A belt drive on the side of a robot's upper arm must be closed off from fingers and dust. The arm offers a flat rim to close against. From the joint's axis, with x toward the motor's axis at 155 mm, the rim's outline is a round of radius 58 at the joint and one of 61 at the motor. One long side is straight; the other is hollowed to radius 150 about (90, −204). M4 threads lie in the rim at (0, ±52) and (146, ±54.5). Inside, the motor's shaft end stands highest, 16 mm above the rim, and the joint's end screw nearly as high. People brush past it, and it comes off for belt service. We build 800 arms a year and can afford a modest tool for this piece.

A curved shell at 800 a year, with a modest tool allowed, is a job for injection moulding. ABS V0 resists knocks and flame, and takes paint.

The outline follows the rim, so the joint is flush. The shell is 20 mm high with a 2.5 mm wall, which leaves 17.5 mm inside and 1.5 mm over the motor's shaft. Walls lean by 2° to leave a two-plate mould, and the top edge is rounded by 10 mm for people who brush past.

The four screws sit in notches open to the outside, on seats 2.5 mm thick at the rim. A fitter reaches them straight from the side, and the heads don't stand out. Being open, the notches need no slides in the mould. The inside follows the notches one wall away, so the wall stays even along them. Inside corners are rounded by half the wall against cracks. The notches' outer edges are still drawn sharp: that leaves the corners there about 4 mm thick, and it is a miss on a cover that people brush past. These edges must be rounded by 1 mm before the mould is cut, which thins the corners a little too.

The model, in build123d:

```python
"""Arm belt cover."""

import math
from collections import defaultdict, namedtuple
from build123d import *

Z = Vector(0, 0, 1)
CLEARANCE = {3: 3.4, 4: 4.5, 5: 5.5, 6: 6.6, 12: 13.5}
Cheek = namedtuple("Cheek", "circles screws height edge")
COVER_WALL = 2.5
COVER_DRAFT = 2
SEAT_FILLET = 0.4  # round a screw's seat, clear of its head; other inside corners are rounded with half the wall
J3_SPAN = 155
FORK_TOP_R = 58
FORK_LOW_R = 61
ARM_CHEEK = Cheek([(0, 0, FORK_TOP_R), (90, -204, -150), (J3_SPAN, 0, FORK_LOW_R)], [(0, -52), (0, 52), (146, -54.5), (146, 54.5)], 20, 10)


def polar(radius, degrees):
    return Vector(radius * math.cos(math.radians(degrees)), radius * math.sin(math.radians(degrees)))


PLAN = Location()


def band_edges(circles, grow=0):
    """Arcs and lines, in turn, of a band laid anticlockwise round circles (x, y, radius)."""
    circles = [(Vector(x, y), r + grow) for x, y, r in circles]
    pairs = list(zip(circles, circles[1:] + circles[:1]))
    normals = [math.degrees(math.atan2((b - a).Y, (b - a).X) - math.acos((ra - rb) / (b - a).length)) for (a, ra), (b, rb) in pairs]
    edges = []
    for k, ((a, ra), (b, rb)) in enumerate(pairs):
        before, after = normals[k - 1], normals[k]
        turn = (after - before) % 360 if ra > 0 else -((before - after) % 360)
        edges.append(Edge.make_three_point_arc(*(a + polar(ra, before + turn * t) for t in (0, 0.5, 1))))
        edges.append(Edge.make_line(a + polar(ra, after), b + polar(rb, after)))
    return edges


def band(circles, grow=0):
    return Face(Wire(band_edges(circles, grow)))


def disc(radius, at=(0, 0)):
    return Face(Wire.make_circle(radius, Plane(origin=(at[0], at[1], 0))))


def prism(face, start, end, frame=PLAN, taper=0, edge=0, edges=0):
    """A face extruded from one height of a frame to another. It narrows by taper; edge rounds its far end, edges both."""
    face = Pos(0, 0, start) * (face if end > start else -face)
    reach = Z * (end - start)
    solid = Solid.extrude_taper(face, reach, taper) if taper else Solid.extrude(face, reach)
    if edge or edges:
        heights = (start, end) if edges else (end,)
        rims = [e for e in solid.edges() if any(abs((e @ 0).Z - h) + abs((e @ 0.5).Z - h) < 1e-3 for h in heights)]
        solid = solid.fillet(edge or edges, rims)
    return frame * solid


def notches(screws, radius, seat, height):
    """Open notches for screws (x, y, outward angle), down to their seats."""
    wide = radius + (height - seat) * math.tan(math.radians(1.5))
    slot = prism(band([(0, 0, wide), (25, 0, wide)]), height, seat, taper=1.5, edge=SEAT_FILLET)
    return [Pos(x, y) * Rot(0, 0, angle) * slot for x, y, angle in screws]


def creases(form, *tools):
    """The sharp edges above a form's rim; where tools are named, only those that they left."""
    sides, skins = defaultdict(list), [tool.shell() for tool in tools]
    for face in form.faces():
        for edge in face.edges():
            sides[edge].append(face.normal_at(edge @ 0.5))
    sharp = [edge for edge, normals in sides.items() if (edge @ 0.5).Z > 0.01 and normals[0].get_angle(normals[-1]) > 15]
    return [edge for edge in sharp if not skins or any(skin.distance_to(edge @ 0.5) < 1e-3 for skin in skins)]


def screw_holes(screws, thread, wall):
    return [prism(disc(CLEARANCE[thread] / 2, p), 0, wall) for p in screws]


def side_cover_form(cheek, inset):
    screws = [(x, y, math.copysign(90, y)) for x, y in cheek.screws]
    with BuildPart() as form:
        add(prism(band(cheek.circles, -inset), 0, cheek.height - inset, taper=COVER_DRAFT, edge=cheek.edge - inset))
        add(notches(screws, 4.3 + inset, -1 if inset else COVER_WALL, cheek.height + 1), mode=Mode.SUBTRACT)
        if inset:
            fillet(creases(form), inset / 2)
    return form.part


cheek = ARM_CHEEK

with BuildPart() as cover:
    add(side_cover_form(cheek, 0))
    add(side_cover_form(cheek, COVER_WALL), mode=Mode.SUBTRACT)
    add(screw_holes(cheek.screws, 4, COVER_WALL), mode=Mode.SUBTRACT)

result = cover.part
```
